At the ankle of a prosthetic leg, the shin tube must be joined to the foot, and the joint has to measure axial load and ankle bending for the knee's controller.

Heights from the apex of the foot's dome:

- Foot: a dome of 25 mm radius with a four-sided pyramid, 16 mm across the top, 10.5 mm high, flanks at 14°. Four M8 set screws at 15 N m hold it, and the fitter tilts it up to 7° either way.
- Tube: aluminium, 34 mm outside, 30 mm bore, lower end at 18 mm. It is bonded on for good.
- A strain gauge foil, 8 mm high, goes inside a 24 mm bore, from 20 mm up.
- A circuit board, 26 x 30 x 1 mm, stands upright inside the tube.
- Load: 1,470 N with 184 N m of bending.
- Water that gets in must run out.
- 1,500 legs a year, one in each.

To measure the load, all of it must pass one thin place. Between socket and spigot I leave a waist of 28.8 mm outside and 24 mm inside, and the tube surrounds it without touching. Bending gives 184 N m / 1,214 mm³ = about 150 MPa, in steel a strain of 0.07% outside and 0.06% in the bore, where the gauges read it well. Its lower end is rounded by 2 mm against fatigue.

Each set screw presses with about 15 / (0.2 x 0.008) = 9.4 kN, on some 7 mm of thread, so I use tempered 42CrMo4. The holes lean 14°, to meet the flanks squarely, and a 25.4 mm square opening gives the pyramid room to tilt.

The spigot is 29.9 mm thick and bonds over 39 mm. It is hollowed to 27 mm inside, where the tube shares the load, to save weight. Two sawn slots in its end hold the board, and a 3 mm hole drains the floor. The water then runs onto the foot's dome, where a plain seat would shut it in: the opening's corners reach 15.1 mm from the axis and the seat 16 mm, so at least 0.9 mm of seat closes all round, and the screws fill their holes. So a round-bottomed groove, 4 mm wide and 2 mm deep, runs from each corner of the opening, where the water gathers, down across the seat and out through the lip. There it also keeps clear of the screw holes. The part is turned, then the opening and the grooves are milled; plating keeps off rust.

The part in CadQuery (millimetres):

```python
"""Tube receiver. All load passes the gauged waist, whose lower end is rounded: 145 MPa at toe-off. The floor drains into the pyramid's room, and that through grooves across its seat"""

import math
import cadquery as cq

DOME_R = 25
PYRAMID_W = 16
PYRAMID_H = 10.5
FLANK = 14
SEAT_D, RECEIVER_D, RECEIVER_LIP_D = 32, 39, 35
CAVITY_W = 25.4
CAVITY_R = 7
CAVITY_TOP = 12
SET_D = 8
SET_H = 6
BOARD_T = 1.0
TUBE_BOARD_SLOT = 5
TUBE_D, TUBE_BORE = 34, 30
ANKLE_TOP = 15
WAIST_D = 28.8
WAIST_TOP = 31
WAIST_R = 2
SPIGOT_TOP = 70
GAUGE_BORE = 24
GAUGE_FLOOR = 15
GAUGE_DRAIN = 3
SEAT_GROOVE, SEAT_GROOVE_AT = 4, 38  # width, twice the depth; degrees from the axis, seen from the dome's centre
SPIGOT_HOLLOW = (27, 34, 63, 1)  # lightens it where the tube shares the load: diameter, from, to, corner radius


def tan(degrees):
    return math.tan(math.radians(degrees))


def dome_z(d):
    """Height of the dome at diameter d, from its apex."""
    return math.sqrt(DOME_R ** 2 - d * d / 4) - DOME_R


SET_R = PYRAMID_W / 2 - (PYRAMID_H - SET_H) * tan(FLANK)


def receiver_room():
    """Seat, opening and four M8 holes of a receiver, to subtract."""
    room = (
        cq.Workplane("XY", origin=(0, 0, CAVITY_TOP))
        .rect(CAVITY_W, CAVITY_W)
        .extrude(-DOME_R)
        .edges("|Z")
        .fillet(CAVITY_R)
        .union(cq.Workplane("XY").sphere(DOME_R).translate((0, 0, -DOME_R)))
    )
    set_hole = (
        cq.Workplane("YZ", origin=(2, 0, 0))
        .circle(SET_D / 2)
        .extrude(22)
        .rotate((0, 0, 0), (0, 1, 0), FLANK)
        .translate((SET_R, 0, SET_H))
    )
    for a in range(0, 360, 90):
        room = room.union(set_hole.rotate((0, 0, 0), (0, 0, 1), a))
    return room


lip, r, spigot, hole = dome_z(SEAT_D), RECEIVER_D / 2, TUBE_BORE / 2 - 0.05, GAUGE_BORE / 2
hollow, low, high, corner = SPIGOT_HOLLOW

receiver = (
    cq.Workplane("XZ")
    .moveTo(0, lip)
    .lineTo(RECEIVER_LIP_D / 2, lip)
    .lineTo(r, 3)
    .lineTo(r, 8)
    .lineTo(r - 1, 11)
    .lineTo(r - 1, ANKLE_TOP)
    .lineTo(WAIST_D / 2 + WAIST_R, ANKLE_TOP)
    .tangentArcPoint((-WAIST_R, WAIST_R))
    .lineTo(WAIST_D / 2, WAIST_TOP - 2)
    .lineTo(spigot, WAIST_TOP)
    .lineTo(spigot, SPIGOT_TOP - 0.6)
    .lineTo(spigot - 0.6, SPIGOT_TOP)
    .lineTo(hole + 0.5, SPIGOT_TOP)
    .lineTo(hole, SPIGOT_TOP - 0.5)
    .lineTo(hole, GAUGE_FLOOR + WAIST_R)
    .tangentArcPoint((-WAIST_R, -WAIST_R))
    .lineTo(0, GAUGE_FLOOR)
    .close()
    .revolve(360, (0, 0), (0, 1))
    .cut(receiver_room())
)

spigot_hollow = (
    cq.Workplane("XY", origin=(0, 0, low))
    .circle(hollow / 2)
    .extrude(high - low)
    .edges("%CIRCLE")
    .fillet(corner)
)
drain = cq.Workplane("XY").circle(GAUGE_DRAIN / 2).extrude(GAUGE_FLOOR)
receiver = receiver.cut(spigot_hollow).cut(drain)

# from the opening's corners down the seat and out through the lip
groove = (
    cq.Workplane("YZ")
    .circle(SEAT_GROOVE / 2)
    .extrude(5, both=True)
    .rotate((0, 0, -DOME_R), (0, 1, -DOME_R), SEAT_GROOVE_AT)
)
for a in range(45, 360, 90):
    receiver = receiver.cut(groove.rotate((0, 0, 0), (0, 0, 1), a))

board_slot = cq.Workplane("XY", origin=(0, 0, SPIGOT_TOP)).box(TUBE_D, BOARD_T + 0.2, 2 * TUBE_BOARD_SLOT)
result = receiver.cut(board_slot)
```
